A rod end is bolted to the face of a steel plate with an M6 bolt, and it needs distance from the plate on one side and from the nut on the other. The same piece goes on both sides, four a robot, twenty a year.

From the ball's centre: the ball is 9 mm wide, so its end faces are at ±4.5 mm, and those flats are 9 mm across. The eye round it is 20 mm across and 6.75 mm wide. Its shank is 10 mm thick and starts 14 mm below the centre. The plate reaches 20 mm below the bolt. In use the rod leans up to 1° toward the plate and 9° toward the nut. It pulls or pushes with 70 N across the bolt. The joint is outdoors and gets wet.

Without a spacer the plate would be 4.5 mm from the ball's centre, and the shank needs 5 mm, so it would hit the plate. A spacer 3.9 mm long puts the plate at 8.4 mm. With the rod leaning 1° toward it, about 3 mm stays free.

Longer would only bend the bolt more. At this length 70 N x 8.4 mm = 0.6 N m, about 55 MPa in the core of an M6 thread.

The outside is 9 mm, the same as the ball's flat: it supports nearly the whole flat and stays out of the way of the tilting eye. The bore is 6.2 mm for the bolt.

It is turned from stainless 303 bar, which cuts easily and doesn't rust between ball and plate. Both outer edges have a 0.3 mm chamfer, so either end can face the ball.

The model, in CadQuery:

```python
"""Ball spacer."""

import cadquery as cq

BALL_SPACER_D, BALL_SPACER_L, BALL_SPACER_BORE = 9, 3.9, 6.2
BUSH_EDGE = 0.3

result = (
    cq.Workplane("XY")
    .circle(BALL_SPACER_D / 2)
    .extrude(BALL_SPACER_L)
    .faces("<Z or >Z")
    .edges()
    .chamfer(BUSH_EDGE)
    .cut(cq.Workplane("XY").circle(BALL_SPACER_BORE / 2).extrude(BALL_SPACER_L))
)
```
